Removable cover panels close the sides of a steel machine base. Each hangs on two quarter-turn clips, and each clip needs something fixed on the frame to catch behind.

Take the clip's axis as datum, with depths from the panel's outer face.
- The underside of the painted mild steel frame rail is 31 mm above the axis. The rail reaches from 3 mm in front of the panel's face to 47.8 mm behind it.
- The panel's folded edge has its top 28 mm above the axis, 3 mm under the rail. It ends 16 mm deep and should stop against your part.
- The clip has an 8.6 mm stud with a T-head 18 × 8.6 mm. It enters with the T upright, turns 90°, and grips at a depth of 19 mm.

Someone tugging at a panel loads one clip with 100 N. Quantity: 96 a year.

A flat tab welded under the rail does all of it. It's laser-cut from 3.04 mm mild steel, which welds to the rail and fills the depth between the panel's edge at 16 mm and the clip's grip at 19 mm.

The slot is 9 × 20 mm and upright, so the T-head passes with 0.4 mm to spare across and 2 mm along. Turned, the head overlaps the plate by 4.5 mm on each side.

The tab is 40 mm wide and reaches 31 mm up to the rail. A 100 N tug bends it most at the weld: 3,100 N mm on a modulus of 62 mm³ gives 50 MPa, which S235 carries easily. Below the axis it extends 20 mm, which leaves 10 mm of metal under the slot. The two free corners are rounded to 5 mm, since hands reach in here.

The model, in CadQuery:

```python
"""Latch keeper.

The origin is on the clip's axis, in the tab's front face, 16 behind the panel's outer face; y points into the base and z up.
"""

import cadquery as cq

PANEL_GAP = 3
LATCH_DOWN = 28
KEEPER_T = 3.04

plate = (
    cq.Workplane("XY", origin=(0, 0, -20))
    .box(40, KEEPER_T, 20 + LATCH_DOWN + PANEL_GAP, centered=(True, False, False))
    .edges("|Y")
    .edges("<Z")
    .fillet(5)
)

window = cq.Workplane("XZ").rect(9, 20).extrude(-KEEPER_T).edges("|Y").fillet(2)

result = plate.cut(window)
```
